Cables to a moving test head are tied along a two-link arm, and this is the lower link. It swings about 40° in all, in one upright plane, and carries three or four cables of up to 9 mm and the light upper link. Near the middle of its swing, and measured from the lower pivot, the upper pivot is 1,372 mm up and 69 mm forward. A swivel fitting at each pivot has a socket for 32 mm tube, 50 mm deep, whose bottom is 100 mm from the pivot. The lower socket leans 30° rearward from upright and the upper one points down and 13° rearward. The arm works indoors, and 18 links are needed a year.

The two socket axes cross at one point, 180 mm behind the lower pivot and 310 mm above it. A single bend of 43° therefore joins them, and no second bend or joint is needed.

I use 32 x 3 mm tube in 6061-T6, the size the sockets take. The link swings with the head, so low mass helps: 273 mm² × 1,244 mm of aluminium is 0.9 kg, where steel would be 2.7 kg. The bend has a 130 mm radius, four times the tube's diameter, because this hard temper may crack in a tight one. Both ends stay straight well beyond the 50 mm sockets, with 207 mm below the bend and 939 mm above it. There are no holes in the tube, since the cables are tied round it, and it is anodised so that it doesn't mark them.

The part in build123d (millimetres):

```python
"""Lower cable arm, near the middle of its swing.

The solid's origin is the lower pivot; x runs rearward and y up.
ARM_FOOT (lower pivot), ARM_KINK (where the socket axes cross) and ARM_ELBOW (upper pivot) are places in the whole machine.
"""

from build123d import *

ARM_FOOT = (2960, 1380)
ARM_KINK = (3140, 1690)
ARM_ELBOW = (2891, 2752)
ARM_TUBE_D = 32
ARM_TUBE_WALL = 3
ARM_BEND_R = 130
SWIVEL_SEAT = 100


def bent_tube(corners, d, wall, radius):
    with BuildLine() as path:
        FilletPolyline(*corners, radius=radius)
    with BuildSketch(Plane(origin=corners[0], z_dir=Vector(corners[1]) - Vector(corners[0]))) as section:
        Circle(d / 2)
        Circle(d / 2 - wall, mode=Mode.SUBTRACT)
    sweep(section.sketch, path.line)


def towards(start, end, distance):
    return Vector(start) + (Vector(end) - Vector(start)).normalized() * distance


def lower_arm_corners():
    kink, elbow = (Vector(*p) - Vector(*ARM_FOOT) for p in (ARM_KINK, ARM_ELBOW))
    return [towards((0, 0), kink, SWIVEL_SEAT), kink, towards(elbow, kink, SWIVEL_SEAT)]


with BuildPart() as arm:
    bent_tube(lower_arm_corners(), ARM_TUBE_D, ARM_TUBE_WALL, ARM_BEND_R)

result = arm.part
```
